Between the motor and the reducer of a turntable runs one hollow double gear, in grease. Heights are from the lower face of its lower bearing.

- Bearings: two of 105 x 130 x 13 mm, at 0 to 13 and 78.6 to 91.6. The upper one is already in the reducer when that is lowered over the gear.
- Input: 28 teeth, module 2.5, axis 170 mm away, teeth from 13 to 38.
- Output: three 34-tooth planets, module 2, on a 94 mm radius, from 64 to 76.
- A 90 mm pipe, turning at another speed, passes through the middle.
- Room: 145 mm radius, with the floor at 12.

The output side passes 36 N m rated and 89 N m peak at up to 780 rpm. Reduce the input speed 3.86 times. Yearly need: 300.

The centre distances fix the teeth: 108 of module 2.5 for the wheel and 60 of module 2 for the sun. The wheel's 275 mm tip circle leaves 7.5 mm to the wall.

At peak each planet takes 89 / (0.06 x 3) = 494 N. On 12 mm of width that presses the flanks with about 460 MPa. 42CrMo4 tempered to 30 HRC bears about 700, so the gear is hobbed from tempered bar and no later quench distorts it.

The 93 mm bore clears the pipe by 1.5 mm. The 113 mm neck lies below the sun's 115 mm root circle, so the hob runs out freely, and the 30 mm between the gears takes a hob of just under 60 mm.

The journals are ground. The lower is 105.03 mm, a press fit. The upper must slide into the bearing as the reducer comes down. The bearing's bore can be anywhere from 104.98 to 105 mm, so a journal of 104.99 mm could be 0.01 mm too thick. This one is therefore ground to 104.96 to 104.975 mm, which leaves 0.005 to 0.04 mm of play.

The model, in CadQuery, has the upper journal at its largest, 104.975 mm:

```python
"""Centre gear. The hollow double gear: the motor drives its wheel, and its sun drives the reducer's three planets."""

import math
import cadquery as cq


def polar(radius, angle):
    return radius * math.cos(math.radians(angle)), radius * math.sin(math.radians(angle))


BACKLASH = 0.1
SUN_M = 2
SUN_TEETH = 60
WHEEL_M = 2.5
WHEEL_TEETH = 108
GEAR_BEARING = (105, 130, 13)  # 6821
BEARING_GRIP = 0.03  # inner rings are pressed on, outer rings slide into H7 seats
BEARING_PLAY = 0.025  # the reducer brings its own upper bearing, into which the gear slides even if the bore is 0.02 under size
GEAR_L = 91
GEAR_BORE = 93
GEAR_NECK = 113
WHEEL_FROM, WHEEL_TO, SUN_FROM, SUN_TO = 15, 33, 63, 76
LEAD = 1


def outline(points):
    """A closed outline on XZ through (diameter, z) points, to be revolved."""
    return cq.Workplane("XZ").polyline([(d / 2, z) for d, z in points]).close()


def gear(plane, module, teeth):
    """Involute teeth of 20 degrees, the first on +x."""
    alpha, pitch = math.radians(20), module * teeth / 2
    base, tip, root = pitch * math.cos(alpha), pitch + module, pitch - 1.25 * module
    form = math.hypot(base, pitch * math.sin(alpha) - 1.1 * module / math.sin(alpha))
    step = 360 / teeth

    def flank(radius, middle, side):
        roll = math.acos(base / radius)
        half = (math.pi * module / 2 - BACKLASH) / (2 * pitch) + math.tan(alpha) - alpha - math.tan(roll) + roll
        return polar(radius, middle + side * math.degrees(half))

    wheel = plane.moveTo(*flank(form, 0, -1))
    for a in (step * k for k in range(teeth)):
        wheel = (
            wheel.threePointArc(flank(pitch, a, -1), flank(tip, a, -1))
            .threePointArc(polar(tip, a), flank(tip, a, 1))
            .threePointArc(flank(pitch, a, 1), flank(form, a, 1))
            .threePointArc(polar(root, a + step / 2), flank(form, a + step, -1))
        )
    return wheel.close()


def turned(profile, bore):
    """A section from a profile that runs from end to end, and a plain bore."""
    return outline([(bore, profile[0][1]), *profile, (bore, profile[-1][1])])


JOURNAL_D, JOURNAL_L = GEAR_BEARING[0] + BEARING_GRIP, GEAR_BEARING[2]
UPPER_JOURNAL_D = GEAR_BEARING[0] - BEARING_PLAY
HUB_PROFILE = [(JOURNAL_D - 2 * LEAD, 0), (JOURNAL_D, LEAD), (JOURNAL_D, JOURNAL_L), (GEAR_NECK, JOURNAL_L)]
HUB_PROFILE += [(GEAR_NECK, GEAR_L - JOURNAL_L), (UPPER_JOURNAL_D, GEAR_L - JOURNAL_L), (UPPER_JOURNAL_D, GEAR_L - LEAD), (UPPER_JOURNAL_D - 2 * LEAD, GEAR_L)]

wheel = gear(cq.Workplane("XY", origin=(0, 0, WHEEL_FROM)), WHEEL_M, WHEEL_TEETH).extrude(WHEEL_TO - WHEEL_FROM)
sun = gear(cq.Workplane("XY", origin=(0, 0, SUN_FROM)), SUN_M, SUN_TEETH).extrude(SUN_TO - SUN_FROM)

result = (
    turned(HUB_PROFILE, GEAR_BORE)
    .revolve(360, (0, 0, 0), (0, 1, 0))
    .union(wheel)
    .union(sun)
    .cut(cq.Workplane("XY").circle(GEAR_BORE / 2).extrude(GEAR_L))
)
```
